A plastic pan hangs under a steel deck. These are the bosses that its screws bite into.

- The pan is formed ABS with a flat floor. Each boss is bonded to that floor.
- The deck's underside rests on the boss, 26.8 mm above the floor.
- The screw is a 4 × 16 mm thread-forming screw for plastics, countersunk in the 8 mm deck, so 8 mm of it enters the boss.
- Load: someone pulling down on the pan's edge, taken as 100 N on one boss.
- The screws come out only for repair.
- Each pan has nine, which makes 450 a year.

Bonding decides the material: ABS on ABS makes a joint about as good as the sheet itself. A 16 mm rod gives 201 mm² of glued face, so a 100 N pull is only 0.5 MPa.

The piece is sawn to 26.8 mm and drilled once, which suits 450 a year with no mould. The hole is 3.2 mm, so the 4 mm screw forms its own thread, with 6.4 mm of plastic round it against splitting. It is 14 mm deep for 8 mm of screw, which leaves room for a longer screw later; a forming screw makes no chips.

The hole stops short of the glued end, so no adhesive can run up into the thread. A plain cylinder also needs no turning to line up when it is bonded.

The model, in FreeCAD:

```python
"""Rim block. A boss that is bonded to the pan's floor under each deck screw.

z counts from the ground: the pan's floor lies at 245.2, the deck's underside at 272."""

import math
import FreeCAD as App
import Part
from FreeCAD import Vector

Z = Vector(0, 0, 1)
RIM_Z = (241, 280)
RIM_T = 4.2
DECK_T = 8
RIM_BLOCK_D = 16


def tan(angle):
    return math.tan(math.radians(angle))


def drill(shape, at, along, d, depth):
    """Cuts a hole, with its drill point, from the shape."""
    r = d / 2
    hole = Part.makeCylinder(r, depth + 0.1, at - along * 0.1, along)
    point = Part.makeCone(r, 0, r / tan(59), at + along * depth, along)
    return shape.cut(hole.fuse(point)).removeSplitter()


z0, z1 = RIM_Z[0] + RIM_T, RIM_Z[1] - DECK_T
block = Part.makeCylinder(RIM_BLOCK_D / 2, z1 - z0, Vector(0, 0, z0))

result = drill(block, Vector(0, 0, z1), -Z, 3.2, 14)
Part.show(result)
```
